Background: the lifting arm of a patient transfer robot turns on a level shaft between two upright steel plates. One of these parts sits in each plate and carries an end of the shaft.

Requirements, measured outward from the plate's inner face:

- Plate: 8 mm thick, with an 84 mm hole and four M6 threads on a 98 mm circle. The part goes in from outside.
- Bearing: 6207 (35 × 72 × 17), from 0 to 17 mm. The shaft ends level with it.
- The bearing is pressed onto the shaft with this part already round it. The press tool must reach the inner ring from outside, 20.5 mm from the axis.
- An angle sensor, 10 mm high, is held by two M3 screws 32 mm apart. Its 6 mm magnet turns with the shaft.
- A cover lies at 44 mm.
- Radial load: 6 kN at the drive's peak.
- 40 a year.

A load of 6 kN on a seat of 72 × 17 mm is only 5 N/mm², so aluminium is enough. I turn the part from 6061. Spigot and bearing seat are cut in one holding, so the shaft runs true to the plate's hole.

The spigot is 83.96 mm wide and fills the plate's 8 mm. A 112 mm flange, 8 mm thick, lies against the outside and takes four M6 screws. The 71.98 mm seat holds the bearing's outer ring with a light press. Behind it the bore steps down to 62 mm, which makes a shoulder for the outer ring only.

A 5 mm web closes the outer end at 24 mm. With the sensor on it the stack reaches 34 mm, 10 mm short of the cover. The web has a 14 mm hole for the magnet, two M3 threads for the sensor, and four 5 mm holes for the press tool's pins. They push on the inner ring, so the balls stay unloaded.

The model, in build123d:

```python
"""Lift housing."""

import math
from build123d import *

CLEAR = {3: 3.4, 4: 4.5, 5: 5.5, 6: 6.6, 8: 9, 12: 13}
LEAD = 0.5  # lead-in chamfers
SEAT_GRIP = 0.02  # bearing seats lie in the middle of N7
PLATE_T = 8
A1_BEARING_D = 72
A1_BEARING_W = 17
A1_SPIGOT_D = 84
A1_FLANGE_D = 112
A1_BOLT_R = 49
A1_HOUSING_L = 24
A1_PUSH_R = 20.5  # the pins of a press tool reach the bearing's inner ring here
CUT = Mode.SUBTRACT


def sin(degrees):
    return math.sin(math.radians(degrees))


def cos(degrees):
    return math.cos(math.radians(degrees))


def ring(radius, count, start=0):
    return [(radius * cos(start + 360 * k / count), radius * sin(start + 360 * k / count)) for k in range(count)]


def rod(place, d, start, end):
    return Solid.make_cylinder(d / 2, end - start, Plane(place * Pos(0, 0, start)))


def drill(seats, d, depth, above=0):
    add([rod(s, d, -depth, above) for s in seats], mode=CUT)


def bores(points, d, z=0, depth=200):
    """Holes along z, down from that height."""
    drill([Pos(u, v, z) for u, v in points], d, depth)


def turned(profile):
    """Revolves corners (diameter, z) or (diameter, z, chamfer) about z, in the part that is being built."""
    points, corners = [Vector(c[0] / 2, 0, c[1]) for c in profile], []
    for k, p in enumerate(points):
        size = profile[k][2] if len(profile[k]) > 2 else 0
        corners += [p + (q - p).normalized() * size for q in (points[k - 1], points[(k + 1) % len(points)])] if size else [p]
    revolve(Face(Wire.make_polygon(corners)), Axis.Z)


with BuildPart() as housing:
    turned([(A1_BEARING_D - SEAT_GRIP, 0, LEAD), (A1_SPIGOT_D - 0.04, 0, LEAD), (A1_SPIGOT_D - 0.04, PLATE_T), (A1_FLANGE_D, PLATE_T, LEAD), (A1_FLANGE_D, 2 * PLATE_T, LEAD),
            (A1_SPIGOT_D, 2 * PLATE_T),
            (A1_SPIGOT_D, A1_HOUSING_L, 1), (14, A1_HOUSING_L), (14, A1_BEARING_W + 2), (62, A1_BEARING_W + 2), (62, A1_BEARING_W), (A1_BEARING_D - SEAT_GRIP, A1_BEARING_W)])
    bores(ring(A1_BOLT_R, 4, 45), CLEAR[6], A1_HOUSING_L)
    bores(ring(16, 2), 3, A1_HOUSING_L, 6)
    bores(ring(A1_PUSH_R, 4, 45), 5, A1_HOUSING_L, 6)

result = housing.part
```
